In the gripper of an HSK-E40 spindle, this part is pulled back with 2.1 kN to spread six fingers behind the holder's shoulder, and pushed 5 mm forward to let them close and knock the holder out. With a holder clamped, and measured from the socket's face, the fingers' 15 degree lands narrow to 17.6 mm diameter at 9 mm behind and their heels leave a 13.1 mm opening from 32 mm on; the drawbar's tip is at 33 mm, with a 7.92 mm sealed pilot 9 mm long and then an M10 x 1 thread, a locking bush meets the part at 52 mm, and the holder's inner face lies 8 mm ahead. Coolant at 40 bar comes through the drawbar and goes on into the holder's tube, 8 x 21.5 mm; the part must come out from the front, and a stuck holder pushes back with about 3 kN. Needed: 300 a year.

The slope slides under high pressure at every tool change, so I turn the cone from 16MnCr5, harden and grind it, and coat the slope with gripper paste.

A 45 degree ramp from the 13 mm shank up to 17.6 mm spreads the fingers quickly. Then the 15 degree slope, up to 19.6 mm, clamps them; it is 3.7 mm long. The front narrows to 15.4 mm and pushes the holder out.

Inside, an 8.2 mm bore 23 mm deep takes the coolant tube, with a recess for an O-ring. Behind it a 6 mm hexagon lets a key unscrew the cone from the front, and coolant flows through it. An 8 mm bore seals on the drawbar's pilot, ahead of the thread.

The shank is thinnest round the thread, 13 mm outside and 10 mm inside: 2,100 / 54 = 39 MPa clamped, and about 55 MPa in compression on a stuck holder.

The part in OpenSCAD (millimetres):

```openscad
// Clamping cone. Its slope and the fingers' claws and heels are coated with gripper paste: at a friction of 0.1 they pull with 7.6 kN.
// Its z runs backward from its own front face, which lies 3.5 mm ahead of the socket's face with a holder clamped.
// CONE_Z and DRAWBAR_Z are distances from the socket's face with the drawbar on its stop, 2 mm further back than clamped.

$fn = 96;
eps = 0.01;

M10_FINE = [10, 1];
CONE_Z = -1.5;
CONE_FACE = 15.4;
CONE_HEAD = 19.6;
CONE_BORE = 8.2;  // takes the holder's coolant tube, 8 x 21.5, DIN 69895
CONE_SHANK = 13;
CONE_ANGLE = 15;
CONE_L = 55.5;
CONE_KEY = 6;
CONE_KEY_AT = [23, 31];
TUBE_SEAL = [10.4, 4, 6];  // recess for an O-ring 8 x 1.5 on that tube
TOUCH_D = 17.6;
TOUCH_Z = 9;
CLAMPED = 2;  // a holder stops the drawbar so far short of its stop
DRAWBAR_Z = 35;
PILOT_D = 8;
PILOT_L = 9;

CONE_SEAT_AT = DRAWBAR_Z - CONE_Z - 1.5;
CONE_THREAD_AT = CONE_SEAT_AT + PILOT_L;
CONE_CORE = M10_FINE[0] - M10_FINE[1];
CORNER_AT = TOUCH_Z + CLAMPED - CONE_Z;
CONE_SLOPE = 2 * tan(CONE_ANGLE);  // a 45 degree ramp spreads the fingers, and the slope clamps them
SLOPE_AT = round(100 * (CORNER_AT - (CONE_HEAD - TOUCH_D) / CONE_SLOPE)) / 100;

// Corners are (diameter, z)
outside = [
    [CONE_FACE - 1, 0],
    [CONE_FACE, 0.5],
    [CONE_FACE, 2],
    [CONE_HEAD, 5],
    [CONE_HEAD, SLOPE_AT],
    [TOUCH_D, CORNER_AT],
    [CONE_SHANK, CORNER_AT + (TOUCH_D - CONE_SHANK) / 2],
    [CONE_SHANK, CONE_L]
];

// From the thread down to the tube's bore, with a solid web for the key
inside = [
    [M10_FINE[0], CONE_L],
    [M10_FINE[0], CONE_THREAD_AT],
    [CONE_CORE, CONE_THREAD_AT],
    [CONE_CORE, CONE_THREAD_AT - 1.5],
    [PILOT_D, CONE_THREAD_AT - 3],
    [PILOT_D, CONE_SEAT_AT],
    [CONE_KEY + 1, CONE_SEAT_AT],
    [CONE_KEY + 1, CONE_KEY_AT[1]],
    [0, CONE_KEY_AT[1]],
    [0, CONE_KEY_AT[0]],
    [CONE_BORE, CONE_KEY_AT[0]],
    [CONE_BORE, 0.5],
    [CONE_BORE + 1, 0]
];

module spun(corners) {
    rotate_extrude()
        polygon([for (c = corners) [c[0] / 2, c[1]]]);
}

module hexagon(across, start, end) {
    translate([0, 0, start])
        cylinder(r = across / 2 / cos(30), h = end - start, $fn = 6);
}

module cone() {
    difference() {
        spun(concat(outside, inside));
        translate([0, 0, TUBE_SEAL[1]])
            cylinder(d = TUBE_SEAL[0], h = TUBE_SEAL[2] - TUBE_SEAL[1]);
        hexagon(CONE_KEY, CONE_KEY_AT[0] - 1, CONE_KEY_AT[1] + 1);
    }
}

cone();
```
